Warm air leaves a mains-powered benchtop instrument through its flanks, and this panel passes the left half of it, about 10 m³/h, while keeping fingers out. It sits flush in the housing's 4 mm thick, gently curved flank: in mm forward from the housing's rear face (y) and up from the bench (z), the outline has corners at y/z 268/105, 335/105, 351/42 and 283/40, rounded to 7; a rebate 2 deep runs 0.4 outside that outline, and a through window lies 3 inside it. The instrument stands in rooms of 15 to 30 °C, is wiped with water, ethanol and dilute bleach, and is built 1,000 times a year with one such panel each.

Air must get out and fingers must not get in, through a panel flush with a curved flank. It is reaction-cast in polyurethane and painted.

The middle is 6 mm thick. Seven grooves, 53 mm long and 3 mm wide, enter 4 mm deep from outside, and seven more enter 4 mm deep from inside, shifted by 2.5 mm. They meet over 2 mm of depth. Air turns through a throat about 2 mm wide, while square to the panel only about 0.6 mm is open. Plain 3 mm slots would be open over their full width.

The throats add up to 7 × 53 × 2 = 742 mm², so 10 m³/h passes at about 3.7 m/s. Both sets of grooves open straight out of their own side, so the tool needs no slides.

The rim is 1.9 mm thick, which leaves 0.1 mm for glue in the rebate and brings the face flush. The thick middle clears the window by 0.3 mm and locates the panel.

The part in CadQuery (millimetres):

```python
"""Left vent."""

from math import atan2, degrees
import cadquery as cq

HALF = 104
WALL = 4
BOND = 0.1
SHOULDER_R = 18
FLANK = [(15, 127.2), (85, 123.8), (165, 116)]  # z, half width
FLANK_TUCK = [(100, 0), (190, 0), (250, 0), (300, 1.5), (340, 6.5), (372, 14), (400, 24)]  # y, drawn in by
ROOF = [(-10, 160), (75, 159), (165, 155.5), (240, 150), (303, 141.5), (344, 129), (366, 108), (379, 70), (387, 20)]  # y, z
ROOF_SWEEP = 20  # the nose falls back by this at the flanks
VENT = [(268, 105), (335, 105), (351, 42), (283, 40)]  # y, z
VENT_T, VENT_SLOTS, VENT_PITCH, VENT_SLOT, VENT_STAGGER = 2, 7, 8.6, (53, 3), 2.5


def shifted(points, by):
    """The points of a curve, moved to its right."""
    ways = [
        cq.Vector(points[min(k + 1, len(points) - 1)]) - cq.Vector(points[max(k - 1, 0)])
        for k in range(len(points))
    ]
    return [(u + by * w.y / w.Length, v - by * w.x / w.Length) for (u, v), w in zip(points, ways)]


def flank_body(inset):
    wires = []
    for z, half in FLANK:
        side = [(half - inset, inset), *shifted([(half - tuck, y) for y, tuck in FLANK_TUCK], -inset)]
        other = [(-x, y) for x, y in reversed(side)]
        wires.append(
            cq.Workplane("XY", origin=(0, 0, z))
            .spline(side)
            .lineTo(*other[0])
            .spline(other[1:], includeCurrent=True)
            .close()
            .val()
        )
    return cq.Workplane(obj=cq.Solid.makeLoft(wires))


def roof_body(rows):
    wires = []
    for x, sweep_back in ((-130, ROOF_SWEEP), (0, 0), (130, ROOF_SWEEP)):
        line = [(y - sweep_back * (max(y, 0) / ROOF[-1][0]) ** 2, z) for y, z in rows]
        wires.append(
            cq.Workplane("YZ", origin=(x, 0, 0))
            .spline(line)
            .lineTo(line[0][0], line[-1][1])
            .close()
            .val()
        )
    return cq.Workplane(obj=cq.Solid.makeLoft(wires))


def hull(inset=0):
    """The cover's outer body, or the body that lies inset under it."""
    body = flank_body(inset).intersect(roof_body(shifted(ROOF, inset)))
    shoulders = sorted(body.edges().vals(), key=lambda e: e.Length())[-2:]
    return body.newObject(shoulders).fillet(SHOULDER_R - inset)


def vent_prism(side, inset):
    # in by the corner radius and out again, which rounds the corners
    return (
        cq.Workplane("YZ", origin=(side * HALF, 0, 0))
        .polyline(VENT)
        .close()
        .offset2D(-7)
        .offset2D(7 - inset)
        .extrude(side * 30)
    )


def louvres(side, shift):
    y, z = (sum(v) / 4 for v in zip(*VENT))
    lean = degrees(atan2(VENT[0][1] - VENT[3][1], VENT[0][0] - VENT[3][0]))
    return (
        cq.Workplane("YZ", origin=(side * HALF, y + shift, z))
        .rarray(VENT_PITCH, 1, VENT_SLOTS, 1)
        .slot2D(*VENT_SLOT, lean)
        .extrude(side * 30)
    )


side = 1

panel = (
    vent_prism(side, BOND)
    .intersect(hull())
    .cut(hull(VENT_T - BOND).cut(vent_prism(side, 3.3)))
    .cut(hull(WALL + VENT_T))
    .cut(louvres(side, VENT_STAGGER / 2).cut(hull(WALL)))
    .cut(louvres(side, -VENT_STAGGER / 2).intersect(hull(VENT_T)))
)

result = panel
```
